This is the plate holder of a microplate washer: it carries one 96-well plate under a row of needles, and the user lifts it off for washing.

Datum is the plate's centre; y runs back, z up from the slide it lies on. The plate is 127.76 x 85.48 mm with 3.2 mm corners, and its foot must stand at z 8.5. Two 4 mm dowels rise 3 mm from the slide at x ±68.5, y 0. A trough, 110 x 24 mm at its rim and 11.5 mm high, with walls that draw in by 1 degree towards its foot, sits at y 58, its foot also at z 8.5.

Six corner guides have their inner corners at x ±64.2, y ±43.1 and 75.2. Each has an M3 screw from below, 4.4 mm outside the corner both ways, and two 3.1 mm pegs, 2.5 mm long, 4.4 mm outside and 5.2 mm along each side. Two M2 x 4 buffer screws go into the holder's front edge at x ±64, z 8.5.

Posts leave 147 mm of width at y 60. The shut cover leaves 8 mm of height between y -72 and -60. Overflow must drain down, through 9 mm holes in the slide at x ±45, y ±40 and at x ±55, y 58. Expect 20 N on the handle, buffer and ethanol. We build 1,000 a year.

An exact, flat, 11.5 mm thick plate would sink and warp as a moulding, and 1,000 a year can bear milling. Black acetal cuts cleanly and stands buffer and ethanol. All pockets open upwards, so one clamping cuts them; the holes from below and in front are drilled in a jig.

The nest is 128.4 x 86.2 mm and 3 mm deep, which leaves the plate 0.32 and 0.36 mm a side. A 0.6 mm lead-in helps it down, and 5 mm reliefs clear its corners. The trough's seat is 0.2 mm a side wider than the trough's rim; as the trough narrows downwards, it has 0.35 mm a side at the seat's edge. Four 6 mm holes drain the nest and two the trough's seat.

The holes for the dowels are 4.3 mm, loose enough to lift off by hand.

In front a loop handle has a 40 x 15 mm eye for the fingers. It is 6 mm thick and so passes under the shut cover with 2 mm to spare. Pulled forwards with 20 N, its 3.5 mm bar bends at 20 x 40 / 8 / 12.25 = 8 MPa.

The model, in CadQuery:

```python
"""Carrier. The brief's datum lies at y 68, z 71 here."""

import cadquery as cq

CARRIER_W, CARRIER_FRONT, CARRIER_REAR, CARRIER_Z, CARRIER_T = 146, 16, 152, 71, 11.5
CARRIER_TOP = CARRIER_Z + CARRIER_T
NEST_L, NEST_W, NEST_Y, NEST_DEPTH, NEST_RELIEF, LEAD_IN = 128.4, 86.2, 68, 3, 5, 0.6  # SBS nest
NEST_Z = CARRIER_TOP - NEST_DEPTH
HANDLE_W, HANDLE_T, HANDLE_BAR = 47, 6, 3.5
BLOCK_LEG = (CARRIER_W - NEST_L) / 2
PEG_D = 3.1
PEG_L = 2.5
BLOCK_SCREW, BLOCK_PEGS = (BLOCK_LEG / 2, BLOCK_LEG / 2), [(-5.2, BLOCK_LEG / 2), (BLOCK_LEG / 2, -5.2)]  # from a guide's inner corner
PIN_D = 4
CARRIER_PINS = [(-68.5, NEST_Y), (68.5, NEST_Y)]
BUFFER_X = 64
BUFFER_Z = 79.5
NEEDLE_Y = 126
TROUGH_L = 110
TROUGH_W = 24
SPILL_D, SPILLS = 6, [(s * x, y) for x, y in ((45, 28), (45, 108), (TROUGH_L / 2, NEEDLE_Y)) for s in (-1, 1)]  # an overflow drops through carrier and slide
TAP_DRILL, TAP_RUN = {2: 1.6, 3: 2.5, 4: 3.3, 5: 4.2, 8: 6.8}, 1.5


def grid(*pitches):
    return [(u * pitches[0] / 2, v * pitches[1] / 2) for u in (-1, 1) for v in (-1, 1)]


def rounded(length, width, radius):
    """A rectangle with rounded corners."""
    return cq.Sketch().rect(length, width).vertices().fillet(radius)


def on_block(at, point):
    """Plan position of a point given from a block's corner."""
    x, y, _ = (at * cq.Location((*point, 0))).toTuple()[0]
    return x, y


def carrier_outline():
    """Plan of the carrier with its handle."""
    right = [(HANDLE_W / 2, 0, 2), (HANDLE_W / 2, CARRIER_FRONT, 3.5), (CARRIER_W / 2, CARRIER_FRONT, 1.5), (CARRIER_W / 2, CARRIER_REAR, 1.5)]
    return [*right, *[(-x, y, r) for x, y, r in reversed(right)]]


NEST_CORNERS = [(x, NEST_Y + y) for x, y in grid(NEST_L - 2, NEST_W - 2)]
ON_BLOCKS = [cq.Location((s * NEST_L / 2, y, CARRIER_TOP), (0, 0, turn))
             for y, turns in ((NEST_Y - NEST_W / 2, (180, 270)), (NEST_Y + NEST_W / 2, (90, 0)), (CARRIER_REAR - BLOCK_LEG, (90, 0))) for s, turn in zip((-1, 1), turns)]
PEG_HOLES = [on_block(at, peg) for at in ON_BLOCKS for peg in BLOCK_PEGS]
SCREW_HOLES = [on_block(at, BLOCK_SCREW) for at in ON_BLOCKS]
HANDLE_EYE = (HANDLE_W - 2 * HANDLE_BAR, 15, 3.5)
TROUGH_SEAT = (TROUGH_L + 0.4, TROUGH_W + 0.4, 3.5)

# plate with its handle
corners = carrier_outline()
carrier = (
    cq.Workplane("XY", origin=(0, 0, CARRIER_Z))
    .polyline([(x, y) for x, y, _ in corners])
    .close()
    .extrude(CARRIER_T)
)
for x, y, radius in corners:
    corner = cq.selectors.NearestToPointSelector((x, y, CARRIER_Z + CARRIER_T / 2))
    carrier = carrier.edges("|Z").edges(corner).fillet(radius)

eye = (
    cq.Workplane("XY", origin=(0, HANDLE_BAR + HANDLE_EYE[1] / 2, CARRIER_Z))
    .placeSketch(rounded(*HANDLE_EYE))
    .extrude(CARRIER_T)
)
above_handle = cq.Workplane("XY", origin=(0, 0, CARRIER_Z + HANDLE_T)).box(
    HANDLE_W + 10, 2 * (CARRIER_FRONT - 4), CARRIER_T, centered=(True, True, False)
)
carrier = carrier.cut(eye).cut(above_handle)

# SBS nest, corners relieved
nest = (
    cq.Workplane("XY", origin=(0, 0, NEST_Z))
    .moveTo(0, NEST_Y)
    .rect(NEST_L, NEST_W)
    .extrude(NEST_DEPTH)
    .pushPoints(NEST_CORNERS)
    .circle(NEST_RELIEF / 2)
    .extrude(NEST_DEPTH)
)
trough_seat = (
    cq.Workplane("XY", origin=(0, NEEDLE_Y, NEST_Z))
    .placeSketch(rounded(*TROUGH_SEAT))
    .extrude(NEST_DEPTH)
)
lead_in = (
    cq.Workplane("XY", origin=(0, NEST_Y, CARRIER_TOP - LEAD_IN))
    .placeSketch(rounded(NEST_L - 0.02, NEST_W - 0.02, 3))
    .extrude(LEAD_IN, taper=-45)
)
carrier = carrier.cut(nest).cut(trough_seat).cut(lead_in)

# spill and peg holes, from the top
carrier = (
    carrier.copyWorkplane(cq.Workplane("XY", origin=(0, 0, CARRIER_TOP)))
    .pushPoints(SPILLS)
    .hole(SPILL_D)
    .pushPoints(PEG_HOLES)
    .hole(PEG_D + 0.1, PEG_L + 0.5)
)

# block screws and the slide's dowels, from below; this plane's x runs along the carrier's y
carrier = (
    carrier.copyWorkplane(cq.Workplane("YX", origin=(0, 0, CARRIER_Z)))
    .pushPoints([(y, x) for x, y in SCREW_HOLES])
    .cskHole(3.4, 6.8, 90)
    .pushPoints([(y, x) for x, y in CARRIER_PINS])
    .hole(PIN_D + 0.3, 5)
)

# tapped holes for the buffer screws; the drill runs on below the thread
buffer_screws = [(x, BUFFER_Z) for x in (-BUFFER_X, BUFFER_X)]
carrier = (
    carrier.copyWorkplane(cq.Workplane("XZ", origin=(0, CARRIER_FRONT, 0)))
    .pushPoints(buffer_screws)
    .hole(2, 5)
    .pushPoints(buffer_screws)
    .hole(TAP_DRILL[2], 5 + TAP_RUN)
)

result = carrier
```
